Needed 1,000 times a year: the large spur gear between the shoulder motor of a robot and its reducer, running in oil at up to 1,550 rpm and passing on up to 57 N m in both directions. It meshes with a pinion of 24 teeth, module 1.5 and 18 mm face width at 66 mm between centres, and sits on the reducer's input flange, which has a 20 mm spigot 6 mm high and six M6 threads on a 48 mm circle. Measured from that flange's face the pinion's teeth run from −1 to 17 mm, the housing's wall begins at 27 mm, and the works can hob teeth but cannot grind them.

The centre distance gives the tooth count: 2 × 66 / 1.5 − 24 = 64. At the 48 mm pitch radius the teeth carry 57 / 0.048 = 1.2 kN, in both directions and at speed, so they need hard flanks.

Quenching would warp them, and they cannot be ground afterwards. The gear is therefore turned and stress-relieved, hobbed in tempered 31CrMoV9 and then nitrided, which hardens the skin with little distortion. Only the 20 mm bore is ground, so that the teeth run true on the spigot.

The face is 16 mm wide, and the pinion overlaps it by 1 mm at each side. Behind the teeth a recess of 78 mm leaves a web 8 mm thick. It saves weight on a fast part and takes the six M6 heads, which end 2 mm below the rim's face. The rim still has about 7 mm of metal under the tooth roots.

The part in CadQuery (millimetres):

```python
"""A2 wheel."""

import math
import cadquery as cq


def polar(radius, angle):
    return radius * math.cos(math.radians(angle)), radius * math.sin(math.radians(angle))


CLEARANCE = {3: 3.4, 4: 4.5, 5: 5.5, 6: 6.6, 8: 9, 10: 11, 12: 13.5, 16: 17.5}

MODULE, TEETH = 1.5, 64
TIP = MODULE * (TEETH + 2)
BACKLASH = 0.02 * MODULE
WIDTH = 16
BORE = 20
WEB = 8  # thickness of the web
RECESS = 78
EDGE = 0.5
BOLT_CIRCLE, BOLTS, BOLT_SIZE = 48, 6, 6


def tooth_flank(module, teeth, backlash, steps=3):
    """Radius and half angle in degrees along an involute tooth of 20 degrees, from root to tip."""
    pitch, pressure = module * teeth / 2, math.radians(20)
    base, root, tip = pitch * math.cos(pressure), pitch - 1.25 * module, pitch + module

    def roll(r):
        a = math.acos(base / r)
        return math.tan(a) - a

    half = (math.pi * module / 2 - backlash) / (2 * pitch) + roll(pitch)
    radii = [root + (tip - 0.02 - root) * (k / (steps - 1)) ** 1.2 for k in range(steps)]
    return [(r, math.degrees(half - roll(r))) for r in radii]


def toothed(module, teeth, backlash, start, end):
    """A spur gear's toothed outline, extruded; a tooth stands on +x."""
    flank = tooth_flank(module, teeth, backlash)
    outline = cq.Workplane("XY", origin=(0, 0, start))
    for k in range(teeth):
        at = 360 * k / teeth
        rising = [polar(r, at - a) for r, a in flank]
        falling = [polar(r, at + a) for r, a in reversed(flank)]
        beyond = polar(module * (teeth + 2) / 2 + 0.3, at)
        outline = outline.lineTo(*rising[0]) if k else outline.moveTo(*rising[0])
        outline = (
            outline.threePointArc(*rising[1:])
            .lineTo(*beyond)
            .lineTo(*falling[0])
            .threePointArc(*falling[1:])
        )
    return outline.close().extrude(end - start)


# Radius and z of the blank, with every outer corner chamfered
blank = (
    cq.Workplane("XZ")
    .polyline([
        (TIP / 2 - EDGE, 0),
        (TIP / 2, EDGE),
        (TIP / 2, WIDTH - EDGE),
        (TIP / 2 - EDGE, WIDTH),
        (RECESS / 2 + EDGE, WIDTH),
        (RECESS / 2, WIDTH - EDGE),
        (RECESS / 2, WEB),
        (BORE / 2 + EDGE, WEB),
        (BORE / 2, WEB - EDGE),
        (BORE / 2, EDGE),
        (BORE / 2 + EDGE, 0),
    ])
    .close()
    .revolve(360, (0, 0, 0), (0, 1, 0))
)

# Clearance holes
bolt_holes = (
    cq.Workplane("XY", origin=(0, 0, -1))
    .polarArray(BOLT_CIRCLE / 2, 0, 360, BOLTS)
    .circle(CLEARANCE[BOLT_SIZE] / 2)
    .extrude(WEB + 2)
)

result = blank.cut(bolt_holes).intersect(toothed(MODULE, TEETH, BACKLASH, -0.01, WIDTH + 0.01))
```
